A robot lifts filled bags on two combs of round tines. On one comb the bag must be kept off the tines' nuts and uprights, so that it slides down smoothly and doesn't snag.

From the middle of the comb's bar, x along it and y up, on the face toward the bag:
- The bar is 30 square and 630 long, with M6 threads at x ±56 and ±255, y 0.
- Five tines of 16 mm hang from the bar's centreline at x 0, ±113 and ±226. They bend toward the bag with an inner radius of 24. Their upper side is then at y -92.
- Nuts under the bar reach to 1 mm behind its face.
- When the robot swings, the bag leans on this piece with up to 490 N, spread out.
- It has to stand out to people nearby.
- 200 a year; the gripper should be light.

A smooth flat surface in front of the comb is all the bag needs, so this is one laser-cut sheet of 5052 aluminium, 4 thick, painted yellow to be seen.

It is 540 long, which covers all five tines and the outer screws. From the bar it hangs down to y -80. There it still clears the inside of the tines' bends by about 3 mm, and the lower nuts and the uprights are hidden behind it. All the corners are rounded so that they don't cut a bag.

Below the bar 65 mm of sheet stand free. With 490 N in the middle of that, the bending is 16 N m over the full length, about 11 MPa, well within what this alloy bears.

Four 6.6 mm holes match the bar's threads, and are countersunk at 90° to 13.5 mm on the bag's side. There are also two 9 mm holes at x ±140, y -28.

They take M6 x 16 countersunk screws, which reach 12 mm into the bar. The heads of cap screws would stand out of the face by 6 mm, right where the bag slides, and snag it. Sunk heads need a countersink 3.45 mm deep, which a sheet of 2.66 doesn't have. That is why this one is 4 thick; it adds about 0.2 kg, and the sheet weighs 0.54 kg.

The part in FreeCAD (millimetres):

```python
"""Guide plate."""

import FreeCAD as App
import Part
from FreeCAD import Vector

CLEAR = {3: 3.4, 4: 4.5, 5: 5.5, 6: 6.6, 8: 9, 10: 11, 12: 13.5, 16: 17.5, 24: 26}

GUIDE_SCREWS, GUIDE_T, GUIDE_SINK = [(x, 0) for x in (-255, -56, 56, 255)], 4, 13.5  # the countersinks take 3.45 of the thickness


def pierced(plate, thick, *holes):
    """A plate with round holes: (points, diameter), ..."""
    for points, d in holes:
        for x, y in points:
            plate = plate.cut(Part.makeCylinder(d / 2, thick + 2, Vector(x, y, -1)))
    return plate


guide = Part.makeBox(540, 94, GUIDE_T, Vector(-270, -80, 0))
for y, r in ((-80, 8), (14, 16)):
    corners = [e for e in guide.Edges
               if e.BoundBox.ZLength > GUIDE_T / 2 and abs(e.CenterOfMass.y - y) < 0.01]
    guide = guide.makeFillet(r, corners)

guide = pierced(guide, GUIDE_T, ([(-140, -28), (140, -28)], CLEAR[8]), (GUIDE_SCREWS, CLEAR[6]))

sink_depth = (GUIDE_SINK - CLEAR[6]) / 2  # 90 degree countersinks
for x, y in GUIDE_SCREWS:  # sunk on the bag's side, so that no head snags it
    guide = guide.cut(Part.makeCone(CLEAR[6] / 2, GUIDE_SINK / 2, sink_depth, Vector(x, y, GUIDE_T - sink_depth)))

result = guide
Part.show(result)
```
